- Closes a gas chamber, brings the gas in, and carries eight spring ribs and the soft bell over them.
- Datum: centre of the chamber's top face.
- Chamber: O-ring of 52 x 2 mm in its face; four M3 screws from below at radius 33 mm, 90 degrees apart; two 4 mm pegs at radius 33, midway between screws. Ribs lie 22.5 degrees from screws and pegs.
- Ribs: 9 mm wide at the root, from radius 29.6 outward, each held by an M2 screw at radius 33, on a seat 3 mm up. A muscle's string and a stay cord tie each rib to the chamber. The stay's end crimp lies at radius 32, 0.2 mm under this piece, which shuts it in.
- Bell: 3 mm of very soft rubber with a 15.5 mm hole. Its underside is flat at height 8 to radius 15, then curves down at 64 mm radius. It is glued to the ribs, and must lift off the chamber with them and this piece, with no bond cut.
- Gas tube: 9.5 mm outside, 6.3 bore, bonded in.
- Loads at the tube's top, height 50: 100 N down, 50 N sideways.
- Under fresh water. Make 5 a year.

Everything above the chamber hangs on this piece, so bell and ribs can come off with it in one piece. The eight strings and eight stays are crimped at both ends and still hold the ribs to the chamber: they must be cut before the cap is lifted, and renewed afterwards. The new stays must hang in the chamber's lugs before the cap goes back on, as it covers their crimps.

The upper face follows the bell's lining and supports the crown. A 16 mm neck passes through the 15.5 mm hole, and a bead 0.8 mm proud snaps over the rubber, which replaces a bond.

The tube sits in a socket 8 mm deep. A 50 N knock has a 41 mm lever to the socket's floor: 2,050 N mm on 343 mm³ is 6 MPa.

The flange is 4 mm thick, the length of an M3 insert, with ears round the screws and pegs. Each rib has a slot 9.4 mm wide, which keeps it from spinning about its single screw. The slot guides less than 4 mm of the rib's length, so its play of 0.2 mm a side still lets the rib swing about 6 degrees either way: hold it in line until the screw is tight. All these holes lie outside the O-ring, so they may go right through. Each rib's M2 hole opens over a stay's crimp, and only insert and screw close it there. The screw must be 3 mm long: under the 0.1 mm rib its tip ends 0.1 mm inside the face, while a 4 mm screw would stand out 0.9 mm and strike the crimp.

Curved top, slots and neck come out of one print in sintered PA12. An epoxy dip seals it and smooths the face for the ring.

CAD program (CadQuery, mm):

```python
"""Top cap. It carries the ribs, and the bell's crown snaps under the bead on its neck: all lift off the hub as one, with no bond cut."""

import math
import cadquery as cq

FIT = 0.2  # play on each side of a printed seat
LEAD_IN = 0.5
BELL_D, APEX_H, SEAM_H, DOME_R = 164, 140, 82, 67
BELL_WALL = 3  # Shore 00-10, about 56 kPa
LAP_T = 0.5
RIBS, RIB_AZ = 8, 15
RIB_WIDTHS = (9, 8, 7, 6, 5)
SEAT_H = 132
RIB_SCREW_R = 33
LEG_AZ = 27
HUB_TOP_H = 129
PEG_D = 4
CAP_SCREWS = 4
CAP_SCREW_R = 33
LUG_R = 4
CAP_R, FLANGE_R, FLANGE_T, SEAT_END_R = 29, 34.5, 4, 36.8
NECK_D, NECK_TOP_H, BEAD, SOCKET_DEPTH = 16, 146, 0.8, 8
INLET_D = 9.5
INLET_BORE = 6.3
M3 = 3
M2 = 2
INSERT_WALL = 0.5

RIB_PITCH = 360 / RIBS
DOME_H = APEX_H - DOME_R
CROWN_R = BELL_D / 2 - math.sqrt((DOME_R + LAP_T) ** 2 - (SEAM_H - DOME_H) ** 2)
LINING_R = DOME_R - BELL_WALL


def lining(angle):
    """Radius and height of a point on the bell's inside."""
    a = math.radians(angle)
    return CROWN_R + LINING_R * math.sin(a), DOME_H + LINING_R * math.cos(a)


CAP_PEG_AZ = RIB_AZ + RIB_PITCH / 2 - LEG_AZ
CAP_SCREW_AZ = CAP_PEG_AZ + RIB_PITCH


def cap_screws():
    return cq.Workplane("XY").polarArray(CAP_SCREW_R, CAP_SCREW_AZ, 360, CAP_SCREWS)


def cap_pegs():
    return cq.Workplane("XY").polarArray(CAP_SCREW_R, CAP_PEG_AZ, 360, 2)


def rib_roots(height=0):
    return cq.Workplane("XY", origin=(0, 0, height)).polarArray(RIB_SCREW_R, RIB_AZ - LEG_AZ, 360, RIBS)


rim_angle = math.degrees(math.asin((CAP_R - CROWN_R) / LINING_R))
neck, socket, floor = NECK_D / 2, INLET_D / 2 + FIT, NECK_TOP_H - SOCKET_DEPTH
seat, seat_w, flange_top = SEAT_H - HUB_TOP_H, RIB_WIDTHS[0] + 2 * FIT, HUB_TOP_H + FLANGE_T
cap = (
    cq.Workplane("XZ", origin=(0, 0, -HUB_TOP_H))
    .moveTo(*lining(0))
    .threePointArc(lining(rim_angle / 2), lining(rim_angle))
    .polyline(
        [
            (CAP_R, flange_top), (FLANGE_R, flange_top), (FLANGE_R, HUB_TOP_H), (INLET_BORE / 2, HUB_TOP_H),
            (INLET_BORE / 2, floor), (socket, floor), (socket, NECK_TOP_H - LEAD_IN), (socket + LEAD_IN, NECK_TOP_H),
            (neck, NECK_TOP_H), (neck + BEAD, APEX_H + 2 * BEAD), (neck + BEAD, APEX_H + BEAD), (neck, APEX_H),
            (neck, APEX_H - BELL_WALL),
        ],
        includeCurrent=True,
    )
    .close()
    .revolve(360, (0, 0, 0), (0, 1, 0))
)

# Ears for the screws' inserts and the frame's pegs
cap = (
    cap.union(cap_screws().circle(LUG_R).extrude(FLANGE_T))
    .union(cap_pegs().circle(LUG_R).extrude(FLANGE_T))
    .cut(cap_screws().circle(M3 / 2 + INSERT_WALL).extrude(FLANGE_T))
    .cut(cap_pegs().circle(PEG_D / 2 + FIT / 2).extrude(FLANGE_T))
)

# A seat for each rib's root
length = 2 * (SEAT_END_R - RIB_SCREW_R)
cap = (
    cap.union(rib_roots().rect(length, seat_w).extrude(seat))
    .cut(rib_roots(seat).rect(length, seat_w).extrude(FLANGE_T))
    .cut(rib_roots().circle(M2 / 2 + INSERT_WALL).extrude(seat))
)

result = cap
```
